Under each paw of a toy kitten two small rollers run side by side on one axle, which turns with them. 400,000 axles are needed a year. All sizes are from the middle of the paw, along the axle.

- Rollers: acetal, 14 mm across, 4 mm wide, with 1.95 mm bores. They are pushed on from both ends and must stop with their inner faces 1 mm from the middle.
- The paw's two halves leave a slot 5.3 mm to each side for the rollers. Beyond it each half has a plain bore that ends 10 mm from the middle, and narrows from 2.3 mm at the slot to 2.2 mm there.
- Load: 30 N from a child's hand, shared by both rollers.
- Dry indoor floors, with some damp from wiping.
- The rollers must neither creep along the axle nor rub on the slot.

At 400,000 a year, a stepped pin should be formed and not cut. Cold heading upsets a collar in the middle of a 2 mm steel wire and wastes almost nothing. Zinc keeps off rust.

The collar is 3 mm across and 2 mm long. Each roller is pressed up to it, which sets its inner face at 1 mm and leaves 0.3 mm to the side of the slot. The bore's 0.05 mm of interference, with a knurl rolled under each roller, stops creep.

The axle is 19.7 mm long, so 4.55 mm of each end runs in the paw's bore, and its ends meet the floors of the bores after 0.15 mm. That leaves a roller 0.15 mm clear of the slot's side. An axle of 16 mm would have 2 mm to spare behind each end, and nothing would stop it until it had slid 0.3 mm and a roller rubbed on the slot.

The bores taper, so the pin bears at its ends. Under 15 N a side, 6.85 mm from the roller's middle, a 2 mm pin bends at 15 x 6.85/0.785 = 131 MPa. That is low for this steel. Chamfers of 0.2 mm lead the rollers on.

The model, in CadQuery:

```python
"""Roller axle, drawn without its knurls."""

import cadquery as cq

ROLLER_X = 1
ROLLER_AXLE = 19.7  # its ends stop on the floors of the paw's bores, 10 from the middle, before a roller meets the slot
ROLLER_COLLAR = 3
PIN_D = 2
PIN_CHAMFER = 0.2

result = (
    cq.Workplane("XY")
    .circle(PIN_D / 2)
    .extrude(ROLLER_AXLE / 2, both=True)
    .faces("<Z or >Z")
    .edges()
    .chamfer(PIN_CHAMFER)
    .union(cq.Workplane("XY").circle(ROLLER_COLLAR / 2).extrude(ROLLER_X, both=True))
)
```
